- Joins a robot's forearm to the output of the reducer that turns it.
- Datum: the reducer's output face and axis; forward is toward the forearm.
- Reducer: output 97 mm in diameter, twelve M5 threads on a 72 mm circle. Its fixed body, 115 mm in diameter, ends 5 mm behind the datum; screw heads on its flange end 9 mm behind.
- A fixed cable tube, under 30 mm thick, ends 3 mm ahead of the datum. Round it spins the reducer's hollow input shaft, 44 mm in diameter, which ends 1 mm ahead.
- Forearm: root face 18 mm ahead, with a 90 mm spigot 4 mm long, an O-ring round it, eight M8 screws in pairs (55 mm out, 26 mm apart), and a 6 mm dowel 58 mm out, 45° clockwise from a gauge pin as seen from the forearm.
- Zero gauge: a 4 mm pin enters from either side, 6 mm ahead. Fixed plates stand 75 mm from the axis.
- Loads: 216 N m of torque, 580 N m of tilt.
- Dusty hall. 800 a year.

Two bolt patterns on different circles have to meet in 18 mm of length, on a part that swings with the arm. That suits a turned ring of 6061-T6, drilled on the mill and painted.

The tilt of 580 N m pulls with about 4 × 580 / (12 × 0.072) = 2.7 kN on the worst M5 screw, and 2.6 kN on the worst M8. Both are small for these sizes. The M8 threads are 15 mm deep, since they sit in aluminium.

The M5 heads are sunk in counterbores, flush with a floor 13 mm ahead of the datum, so the forearm's spigot clears them by 1 mm. The 97 and 90 mm recesses centre reducer and forearm.

Outside, the ring is 148 mm across, 1 mm clear of the gauge plates. A skirt reaches 7 mm back over the reducer's body and shields the gap there, still 2 mm short of the screw heads. The 56 mm bore clears the spinning input shaft by 6 mm all round, and so the cable tube inside it.

The model, in build123d:

```python
"""J4 output ring."""

import math
from collections import namedtuple
from functools import cache
from build123d import *

ELBOW_OFFSET = 120
UP = (0, 0, 1)
DOWN = (0, 0, -1)
LEFT = (1, 0, 0)
RIGHT = (-1, 0, 0)
LEAD = 0.5
TIGHT = 0.02  # a reamed or bored hole is this much under the dowel or bearing that it grips
PITCH = {3: 0.5, 4: 0.7, 5: 0.8, 6: 1, 8: 1.25, 10: 1.5, 16: 2}
TAP_DRILL = {3: 2.5, 4: 3.3, 5: 4.2, 6: 5, 8: 6.8, 10: 8.5, 16: 14}
CLEAR = {3: 3.4, 4: 4.5, 5: 5.5, 6: 6.6, 8: 9, 10: 11, 16: 18}
DRILL_POINT = 140
SPARE = 3
GLAND_DEPTH = 1.55
GLAND_WIDTH = 2.75
Wave = namedtuple("Wave", "od flange pcd n screw body front rear depth output face opcd on bolt ratio grams")
WAVE_32 = Wave(147, 11, 132, 12, 5, 115, 20, 115, 32.5, 97, 25, 72, 12, 5, 50, 4360)
GAUGE = 4  # the pin or blade that enters both zero marks of an axis
MARK_LENGTH = 47
MARK_SLOT = 12
MARK_GAP = 1
Round = namedtuple("Round", "name way at d depth over cored island lead", defaults=(0, 0, 0, 0, 0))
Oblong = namedtuple("Oblong", "name way at w h r depth over", defaults=(0, 0))
Holes = namedtuple("Holes", "name way at kind d depth through spare", defaults=(False, SPARE))  # kind: drill, sink, tap, fine, ream


def facing(point, way):
    """The plane of a face: its x lies along the piece's x, or along z where the face looks sideways."""
    z = Vector(way).normalized()
    x = Vector(UP) if abs(z.X) > 0.1 else Vector(LEFT)
    return Plane(point, x_dir=x - z * x.dot(z), z_dir=z)


def spots(centre, way, places):
    return [tuple(facing(centre, way).from_local_coords((u, v, 0))) for u, v in places]


def polar(r, degrees):
    return r * math.cos(math.radians(degrees)), r * math.sin(math.radians(degrees))


def ring(centre, way, pcd, n, start=None):
    """A bolt circle; it straddles the centre lines unless it is given a start."""
    return spots(centre, way, [polar(pcd / 2, (180 / n if start is None else start) + k * 360 / n) for k in range(n)])


def pairs(centre, way, out, apart):
    """Four pairs of screws, one pair on each side."""
    return spots(centre, way, [p for s in (-apart / 2, apart / 2) for p in ((out, s), (-out, s), (s, out), (s, -out))])


def pitch_of(holes):
    return 1 if holes.kind == "fine" else PITCH[holes.d]


def drilled(holes):
    """Diameter and full depth of the drill that makes or prepares these holes."""
    if holes.kind in ("tap", "fine"):
        return holes.d - 1 if holes.kind == "fine" else TAP_DRILL[holes.d], holes.depth + holes.spare * pitch_of(holes)
    if holes.kind == "ream":
        return round(holes.d) - 0.2, holes.depth + 1.5
    return holes.d, holes.depth


def point_of(d):
    return d / 2 / math.tan(math.radians(DRILL_POINT / 2))


def turned(profile):
    """A solid of revolution about z from (radius, z) corners."""
    return Solid.revolve(Face(Wire.make_polygon([(r, 0, z) for r, z in profile])), 360, Axis.Z)


def cutter(feature):
    """The room that a feature takes, under z = 0."""
    if isinstance(feature, Oblong):
        return Solid.extrude(Pos(0, 0, -feature.depth) * oblong(feature.w, feature.h, feature.r), (0, 0, feature.depth + feature.over))
    r, depth = feature.d / 2, feature.depth
    if isinstance(feature, Round):
        inner, lead = feature.island / 2, feature.lead
        if inner:
            return turned([(inner, -depth), (r, -depth), (r, feature.over), *([(inner - lead - feature.over, feature.over), (inner, -lead)] if lead else [(inner, feature.over)])])
        return turned([(0, -depth), (r, -depth), *([(r, -lead), (r + lead, 0)] if lead else [(r, feature.over)]), (0, feature.over)])
    if feature.through or feature.kind == "sink":
        return turned([(0, 0), (r, 0), (r, -depth), (0, -depth)])
    core, deep = drilled(feature)
    step = [(r, -depth), (core / 2, -depth)] if core < feature.d else []
    return turned([(0, 0), (r, 0), *step, (core / 2, -deep), (0, -deep - point_of(core))])


def machine(features):
    """Cuts the features out of the part that is being built."""
    for feature in features:
        tool = cutter(feature)
        add([tool.moved(facing(p, feature.way).location) for p in feature.at], mode=Mode.SUBTRACT)


def outline_of(corners):
    """A face on the xy plane from (x, y) or (x, y, radius) corners."""
    face = Face(Wire.make_polygon([(*c[:2], 0) for c in corners]))
    for x, y, radius in (c for c in corners if len(c) > 2):
        face = face.fillet_2d(radius, [min(face.vertices(), key=lambda v: math.hypot(v.X - x, v.Y - y))])
    return face


def oblong(w, h, r):
    return outline_of([(u * w / 2, v * h / 2, r) for u, v in ((1, 1), (-1, 1), (-1, -1), (1, -1))])


J4_R = 74
J4_SEAT = -192
J4_MARK_Y = -182
J4_MARKS = {way: (way[0] * (J4_R + MARK_GAP), J4_MARK_Y, ELBOW_OFFSET) for way in (LEFT, RIGHT)}
FORE_ROOT = -235
ROOT_PILOT = 90
SPIGOT = 4
ROOT_SCREWS = (55, 26)
ROOT_DOWEL = polar(58, 45)


def turned_piece(outside, inside, holes):
    with BuildPart() as piece:
        add(turned(outside + inside[::-1]))
        machine(holes)
    return piece.part


J4_OUTPUT = J4_SEAT - WAVE_32.face
RING_R, RING_FACE, RING_SKIRT, RING_BORE = J4_R, J4_OUTPUT - FORE_ROOT, -7, 56
RING_FLOOR = RING_FACE - SPIGOT - 1
RING_OUTSIDE = [(RING_R - 1, RING_SKIRT), (RING_R, RING_SKIRT + 1), (RING_R, RING_FACE - 1), (RING_R - 1, RING_FACE)]
RING_INSIDE = [(WAVE_32.body / 2 + 2, RING_SKIRT), (WAVE_32.body / 2 + 2, -4), (WAVE_32.output / 2 + LEAD, -4), (WAVE_32.output / 2, LEAD - 4), (WAVE_32.output / 2, 0), (RING_BORE / 2, 0),
               (RING_BORE / 2, RING_FLOOR), (ROOT_PILOT / 2, RING_FLOOR), (ROOT_PILOT / 2, RING_FACE - GLAND_DEPTH - 0.3), (ROOT_PILOT / 2 + 0.3, RING_FACE - GLAND_DEPTH),
               (ROOT_PILOT / 2 + GLAND_WIDTH, RING_FACE - GLAND_DEPTH), (ROOT_PILOT / 2 + GLAND_WIDTH, RING_FACE)]
RING_HOLES = [
    Holes("counterbores", UP, ring((0, 0, RING_FLOOR), UP, WAVE_32.opcd, WAVE_32.on), "sink", 9.5, RING_FLOOR - 8),
    Holes("output screw holes", UP, ring((0, 0, 8), UP, WAVE_32.opcd, WAVE_32.on), "drill", CLEAR[5], 8, True),
    Holes("forearm threads", UP, pairs((0, 0, RING_FACE), UP, *ROOT_SCREWS), "tap", 8, 15),
    Holes("dowel hole", UP, spots((0, 0, RING_FACE), DOWN, [ROOT_DOWEL]), "ream", 6 - TIGHT, 8),
    *[Holes("J4 zero hole", way, [(way[0] * RING_R, 0, J4_OUTPUT - J4_MARK_Y + MARK_LENGTH - MARK_SLOT / 2)], "ream", GAUGE, 7) for way in J4_MARKS],
]


@cache
def make_output_ring():
    """Between the J4 reducer's output and the forearm."""
    return turned_piece(RING_OUTSIDE, RING_INSIDE, RING_HOLES)


result = make_output_ring()
```
